- Guides table tennis balls of up to 40.6 mm round the bend from an upright tube into a barrel that tilts.
- Datum: the lower seat, level, on the upright tube's axis. The seat is a ring with a 43 mm bore inside a 48.2 mm socket 9 mm high.
- Barrel: its tilt axis is 74 mm ahead and 82.5 mm up. It points from 20 degrees down to 35 up.
- Upper seat: 2 mm behind the tilt axis along the barrel, with a 43 mm bore and a 48.5 mm socket.
- Holding washers, 12 × 1 mm, reach in from outside at both ends. The lower one lies 11.2 mm up, 15 degrees to the left of the rear. The upper one lies 6 mm behind its seat, 65 degrees to the left of the top.
- The balls push with a few newtons. The tilt is set by hand, clamped with an M5 knob, and must not spring back.
- 1,500 a year.

A path that bends by 55 to 110 degrees needs a wall that flexes but never kinks. An open coil of 2 mm stainless spring wire does that. It is 48 mm across outside to fit the sockets and 44 mm inside for the ball.

It has 34 turns and is wound in an arc, for a barrel 9 degrees down, so it fits at that angle almost without force. From there to 35 up is 44 degrees, or 1.3 degrees a turn. Pure bending would take 0.02 N m, but the coil's ends are also held in place, which makes it about four times as stiff: about 0.08 N m. The knob, turned by hand with 0.5 N m, clamps with about 500 N. With a friction of 0.2 at a radius of 6 mm, that holds 0.6 N m on each face, so the head does not spring back.

The first seven turns are straight, at 3.7 mm pitch. This leaves 1.7 mm between the wires, so the lower 1 mm washer can slip in and hold the coil down. In the bend, the gaps are about 0.4 mm on the inside and 3.4 mm on the outside, far too small to catch a ball.

A CNC coiler tips each turn, so the arc needs no second step.

CAD program (CadQuery, mm):

```python
"""Spring neck."""

import math
import cadquery as cq

PAN_Z = 796
TURRET_Z1 = 65
PIVOT_X = 74
PIVOT_Z = 147.5
TILT = -9
COIL_R, COIL_WIRE, COIL_BEND_R, COIL_PITCH, COIL_BENT_TURNS = 23, 2, 58.5, 3.7, 26
X = cq.Vector(1, 0, 0)
HEAD = cq.Location((PIVOT_X, 0, PAN_Z + PIVOT_Z), (0, 1, 0), -TILT)


def polar(r, angle, z=0):
    return cq.Vector(r * math.cos(math.radians(angle)), r * math.sin(math.radians(angle)), z)


def position(location):
    return cq.Vector(*location.toTuple()[0])


COIL_TURN = (90 - TILT) / COIL_BENT_TURNS
COIL_SEAT, COIL_PRELOAD = -2, 0.2  # the upper seat, along the barrel from the tilt axis, and how far the coil is pressed against it


def coil_pitches():
    """The pitch of each turn at the inside of the bend: straight turns up from the lower seat, the bend, and a turn into the upper seat."""
    seat = cq.Location((COIL_SEAT + COIL_PRELOAD - COIL_WIRE / 2, 0, 0))
    end = position(HEAD * seat) - cq.Vector(0, 0, PAN_Z + TURRET_Z1 + COIL_WIRE / 2)
    bent = math.radians(COIL_TURN) * (COIL_BEND_R - COIL_R)
    tips = [polar(1, 90 - COIL_TURN * k) for k in range(1, COIL_BENT_TURNS + 1)]
    last = tips[-1]
    run = cq.Vector(end.x, end.z, 0) + cq.Vector(last.y, -last.x, 0) * COIL_R - X * COIL_R - sum(tips[:-1], cq.Vector()) * bent
    into = run.x / last.x
    rise = run.y - last.y * into
    straight = round(rise / COIL_PITCH)
    return [rise / straight] * straight, [bent] * (COIL_BENT_TURNS - 1) + [into / 2] * 2


(rising, bent), place, turns = coil_pitches(), cq.Location((COIL_R, 0, COIL_WIRE / 2)), []
for k, pitch in enumerate(rising + bent):
    if len(rising) <= k < len(rising) + COIL_BENT_TURNS:
        place = place * cq.Location((0, 0, 0), (0, 1, 0), COIL_TURN)
    turns += [position(place * cq.Location(polar(COIL_R, a, pitch * a / 360) - X * COIL_R)) for a in range(0, 360, 20)]
    place = place * cq.Location((0, 0, pitch))
path = cq.Edge.makeSpline(turns + [position(place)])
cuts = [path.paramAt(k / 17) for k in range(18)]
spine = cq.Wire.assembleEdges([path.trim(u0, u1) for u0, u1 in zip(cuts, cuts[1:])])
section = cq.Wire.makeCircle(COIL_WIRE / 2, path.positionAt(0), path.tangentAt(0))
spring = cq.Solid.sweep(section, [], spine, True, True)

result = cq.Workplane(obj=spring)
```
